Aluminium dust must not reach the slides of a floating spindle. One flexible cover at each end of the housing closes the gap between housing and motor.

- Outer edge: held between two flat metal faces 1.2 mm apart, in a seat 82 mm in diameter. The way out is a 76 mm bore.
- Inner edge: sits on the motor's 40 mm barrel, 10 to 17 mm outside the seat, and moves with it. A garter spring with a 2.4 mm coil holds it.
- Motion: 7 mm along the axis, outward at one end and inward at the other, together with a 5° tilt. At the rear the barrel moves about 6 mm sideways.
- Stiffness: the air's lowest side force at the collet is only 2 N, so the cover must hardly add to it.
- The same piece serves both ends: 1,200 a year.
- 5 to 40 °C outside; the barrel runs warmer.

Softness rules, so the cover bends and does not stretch. It is a bellows with a 0.3 mm wall in silicone of 20 Shore A, which fills so thin a wall in the press and stays soft when warm.

A 0.5 mm wall of 40 Shore A would be too stiff: at full tilt the pair would add about 1 N at the collet, half of the air's lowest 2 N. Silicone of 20 Shore A has about 0.45 of the stiffness. The force to bend a wall goes with the cube of its thickness, but the barrel's sideways motion also shears the cover's flanks, and that force falls only in proportion. Even if all of it were shear, 1 N × 0.3 / 0.5 × 0.45 is about 0.27 N, a seventh of the air's force. The price is a wall that tears more easily, so it is fitted without sharp tools.

Between the 75 mm skirt and the 62 mm fold lies a deep crease, down to 51.5 mm. It unrolls as the barrel moves, which gives 7 mm of travel in a cover only 16.5 mm long.

The edges are thick where they are held. The rim is 1.5 mm, so a 1.2 mm gap squeezes it by 20 %. The collar's 39.6 mm bore stretches slightly on the 40 mm barrel, and a groove 2.4 mm wide between its shoulder and its lip keeps the spring in place.

The boot is compression moulded. The crease is an undercut, so a loose mandrel forms the inner fold and a loose ring the crease; both lift off with each piece.

CAD program (OpenSCAD, mm):

```openscad
// Boot.

$fn = 240;

eps = 0.01;
ARC_STEPS = 24;

EDGE = 0.3;
BOOT_L = 16.5;
BOOT_BORE = 39.6;
BOOT_WALL = 0.3;  // of 20 Shore A: the pair adds at most about 0.27 N at the collet at full tilt, and 0.14 N at full float
BOOT_RIM_D = 81.6;
BOOT_RIM_T = 1.5;
SKIRT_D = 75;
SKIRT_Z = 8.2;
SKIRT_R = 2;
FOLD_D = 62;
FOLD_Z = 11.3;
FOLD_R = 1.3;
CREASE_D = 51.5;  // the deep crease between them, which unrolls
CREASE_Z = 2.8;
CREASE_R = 1.2;
COLLAR_D = 45.2;
COLLAR_Z = 12.6;
BOOT_NECK_D = 44.4;
LIP_D = 46.2;
LIP_T = 1.5;
LIP_LOWER_R = 0.6;
LIP_UPPER_R = 0.8;

function arc(r, z, radius, from, to) = [
    for (i = [0 : ARC_STEPS])
        let (a = from + (to - from) * i / ARC_STEPS)
        [r + radius * cos(a), z + radius * sin(a)]
];

function reversed(points) = [for (i = [len(points) - 1 : -1 : 0]) points[i]];

// The angle of the normal to the wall between two bends; a bend is [r, z, radius], and a hollow one has a negative radius.
function tangent(a, b) =
    let (
        gap = [b[0] - a[0], b[1] - a[1]],
        angle = atan2(gap[1], gap[0]) - acos((a[2] - b[2]) / norm(gap))
    )
    angle - 360 * round(angle / 360);

// The boot's outer face, or one so far inside it, from the foot of the skirt to the bore.
function bellows(inset) =
    let (
        skirt = [SKIRT_D / 2 - SKIRT_R, SKIRT_Z - SKIRT_R, SKIRT_R - inset],
        crease = [CREASE_D / 2 + CREASE_R, CREASE_Z + CREASE_R, -CREASE_R - inset],
        fold = [FOLD_D / 2 - FOLD_R, FOLD_Z - FOLD_R, FOLD_R - inset],
        outer_wall = tangent(skirt, crease),
        inner_wall = tangent(crease, fold)
    )
    concat(
        [[SKIRT_D / 2 - inset, 0]],
        arc(skirt[0], skirt[1], skirt[2], 0, outer_wall),
        arc(crease[0], crease[1], crease[2], outer_wall, inner_wall),
        arc(fold[0], fold[1], fold[2], inner_wall, 90),
        [[BOOT_BORE / 2, FOLD_Z - inset]]
    );

module rim() {
    translate([SKIRT_D / 2 - eps, 0])
        square([(BOOT_RIM_D - SKIRT_D) / 2 + eps, BOOT_RIM_T]);
}

module collar() {
    polygon(concat(
        [[COLLAR_D / 2, FOLD_Z - eps]],
        arc(COLLAR_D / 2 - EDGE, COLLAR_Z - EDGE, EDGE, 0, 90),
        [[BOOT_NECK_D / 2, COLLAR_Z], [BOOT_NECK_D / 2, BOOT_L - LIP_T]],
        arc(LIP_D / 2 - LIP_LOWER_R, BOOT_L - LIP_T + LIP_LOWER_R, LIP_LOWER_R, -90, 0),
        arc(LIP_D / 2 - LIP_UPPER_R, BOOT_L - LIP_UPPER_R, LIP_UPPER_R, 0, 90),
        [[BOOT_BORE / 2, BOOT_L], [BOOT_BORE / 2, FOLD_Z - eps]]
    ));
}

rotate_extrude()
    union() {
        polygon(concat(bellows(0), reversed(bellows(BOOT_WALL))));
        rim();
        collar();
    }
```
